At the end of a lifting cargo bed, a low wall has a frame tube below and a rail 160 mm above it, both 30 mm deep front to back. Two posts between them hold the bracket of a small hydraulic cylinder, which lies flat against the wall's rear; a thin sheet covers the front. In each post two M12 bolts, 40 and 135 mm above the frame tube, run from the sheet through to the bracket and are tightened hard, inside spacer sleeves of 18 mm outside diameter. The cylinder pushes down with up to 3.9 kN, 112 mm behind the wall, shared by both posts. 600 posts a year, outdoors.

The cylinder tips its bracket backward: 3.9 kN x 112 mm over the 95 mm between bolts is 4.6 kN, or 2.3 kN at each bolt of one post. The post has to take that as bending and must not collapse when the bolts are tightened.

Rectangular tube, 60 x 30 x 1.5 mm in S235, fits: the 30 mm side matches the rails, so sheet and bracket both lie flat, and the 60 mm face leaves 21 mm of steel beside each hole. It is sawn square to 160 mm and welded at both ends.

The two holes go right through, so the sleeves can be welded in flush and carry the clamping. The holes are 18.3 mm, because 18 mm would leave an 18 mm sleeve no play to slide in. Bending is worst at the lower hole, 55 N m on about 2,000 mm³, or 27 MPa.

The part in build123d (millimetres):

```python
"""Bolt post, upright along z. z = 0 is its middle, 80 mm above the frame tube, whose top is at BED_Z."""

from functools import cache
from build123d import *

WELD_GAP = 0.3  # a tube in its hole
CRUSH_TUBE = (18, 2.5)
BED_Z = 700
FRAME = (30, 60, 1.5)
WALL_TOP = 920
WALL_BOLT_ZS = (740, 835)


def corner_radius(wall):
    return 1.5 * wall


def box_section(width, height, wall):
    with BuildSketch() as sketch:
        RectangleRounded(width, height, corner_radius(wall))
        RectangleRounded(width - 2 * wall, height - 2 * wall, corner_radius(wall) - wall, mode=Mode.SUBTRACT)
    return sketch.sketch


def box_tube(section, length, holes=(), mitres=()):
    """Sawn tube along z. Holes (z, diameter) go through it along y; mitred ends leave +x the long side."""
    with BuildPart() as part:
        extrude(box_section(*section), length / 2, both=True)
        for end in mitres:
            split(bisect_by=Plane((section[0] / 2, 0, end * length / 2), z_dir=(1, 0, -end)))
        for z, diameter in holes:
            with Locations(Plane.XZ * Location((0, z))):
                Hole(diameter / 2)
    return part.part


WALL_TUBE = (FRAME[1], FRAME[0], FRAME[2])
WALL_POST_Z = (BED_Z + WALL_TOP - WALL_TUBE[0]) / 2


@cache
def make_bolt_post():
    return box_tube(WALL_TUBE, WALL_TOP - WALL_TUBE[0] - BED_Z, [(z - WALL_POST_Z, CRUSH_TUBE[0] + WELD_GAP) for z in WALL_BOLT_ZS])


result = make_bolt_post()
```
